- Side of a tracked robot's chassis. It carries one track's wheels and gearmotor, and stays in the chassis for good.
- Datum: ground level, and the middle of the vehicle's length.
- Four road-wheel axles at ±120 and ±360, 91 up: 16 mm spigots, with 50 mm collars that bear on the outer face.
- Gearmotor at −566, 195 up: 110 mm pilot, four M8 screws on a 92 mm square.
- Idler axle at +566, 195 up: the same spigot, sliding 20 mm each way to tension the track.
- Steel frame tubes rest on the top edge, 430 up. A folded steel belly pan meets the inner face for good; its floor is 125 up and its ends are at ±652.
- Load: up to 2.8 kN a side, as the robot is heavier toward the trees, 86 mm outboard of the outer face; at worst all on one wheel. Track pull up to 2.18 kN.
- Stones and clods pass below, so nothing should hang lower than it must.
- 20 a year, outdoors.

Every interface lies in one plane, so a flat laser-cut plate does the whole job, and S235 welds readily to frame and pan.

I take 8 mm. One wheel carrying a whole side puts 2.8 kN × 86 mm = 241 N m into the plate round its collar. That case is still to be tested.

The lower edge drops to 60 mm only between ±420, where the axles are. This leaves 6 mm of plate below each collar. Toward the ends it rises to 125 mm, level with the pan. The ends stand at ±660, 8 mm past the pan, which gives its weld a ledge.

Spigot and pilot holes are 0.3 mm over size, so the parts go in as cut. The idler gets a slot with 40 mm between its end centres. The outline and the slot are broken by 0.3 mm.

The part in build123d (millimetres):

```python
"""Cheek, laid flat: X runs along the vehicle from its middle, Y is the height above ground, and Z points outward from the inner face."""

import math
from build123d import *

CLEAR = {3: 3.4, 4: 4.5, 5: 5.5, 6: 6.6, 8: 9, 10: 11, 12: 13.5}
EDGE_BREAK = 0.3  # on the cut rims of plates and tubes that are too large to tumble; it is filed and brushed before they are coated
BODY_BOTTOM = 430
TRACK_BAND = 12
TREAD = 14
CHEEK = 8
CHEEK_Y = 660
CHEEK_SKID = (420, 60)
CLEARANCE = 125
END_WHEEL_Y = 566
END_WHEEL_Z = 195
ROAD_WHEELS_Y = (-360, -120, 120, 360)
ROAD_WHEEL_D = 130
ROAD_WHEEL_Z = TREAD + TRACK_BAND + ROAD_WHEEL_D / 2
DRIVE_PILOT = 110
DRIVE_HOLES = 92
AXLE_SPIGOT = 16
TENSION_TRAVEL = 20
UP = (0, 0, 1)


def square(x, y=None):
    return [(a * x / 2, b * (y or x) / 2) for a, b in ((1, 1), (-1, 1), (-1, -1), (1, -1))]


def corners(points):
    """A closed outline as (u, v, radius of the arc that leads there). A point's third number breaks it: a chamfer, or if negative a radius."""
    out = []
    for before, point, after in zip([points[-1], *points], points, [*points[1:], points[0]]):
        here, size = Vector(*point[:2]), point[2] if len(point) > 2 else 0
        if not size:
            out.append((here.X, here.Y, 0))
            continue
        back, on = (Vector(*before[:2]) - here).normalized(), (Vector(*after[:2]) - here).normalized()
        reach = size if size > 0 else -size / math.tan(math.radians(back.get_angle(on)) / 2)
        a, b = here + back * reach, here + on * reach
        out += [(a.X, a.Y, 0), (b.X, b.Y, 0 if size > 0 else math.copysign(size, back.cross(on).Z))]
    return out


def outline(points, plane=Plane.XY):
    """The sketch inside such an outline."""
    path = corners(points)
    with BuildSketch(plane) as sketch:
        with BuildLine():
            for a, b in zip([path[-1], *path], path):
                RadiusArc(a[:2], b[:2], b[2]) if b[2] else Line(a[:2], b[:2])
        make_face()
    return sketch.sketch


def pierce(d, spots):
    """Round holes in the open sketch."""
    with Locations(*spots):
        Circle(d / 2, mode=Mode.SUBTRACT)


IDLER_AT, SPROCKET_AT = (END_WHEEL_Y, END_WHEEL_Z), (-END_WHEEL_Y, END_WHEEL_Z)
ROAD_SPOTS = [(y, ROAD_WHEEL_Z) for y in ROAD_WHEELS_Y]


def cheek_flat():
    with BuildSketch() as flat:
        half = [(*CHEEK_SKID, -60), (CHEEK_Y, CLEARANCE, -20), (CHEEK_Y, BODY_BOTTOM, -6)]
        add(outline([(-u, *rest) for u, *rest in half[::-1]] + half))
        pierce(AXLE_SPIGOT + 0.3, ROAD_SPOTS)
        pierce(DRIVE_PILOT + 0.3, [SPROCKET_AT])
        pierce(CLEAR[8], [(SPROCKET_AT[0] + x, SPROCKET_AT[1] + y) for x, y in square(DRIVE_HOLES)])
        with Locations(IDLER_AT):
            SlotCenterToCenter(2 * TENSION_TRAVEL, AXLE_SPIGOT + 0.3, mode=Mode.SUBTRACT)
    return flat.sketch


flat = cheek_flat()
thickness = CHEEK

with BuildPart() as piece:
    extrude(flat, thickness, dir=UP)
    rims = [wire.edges() for wire in piece.faces().filter_by(Plane.XY).wires()]
    chamfer([edge for rim in rims if len(rim) > 1 for edge in rim], EDGE_BREAK)

result = piece.part
```
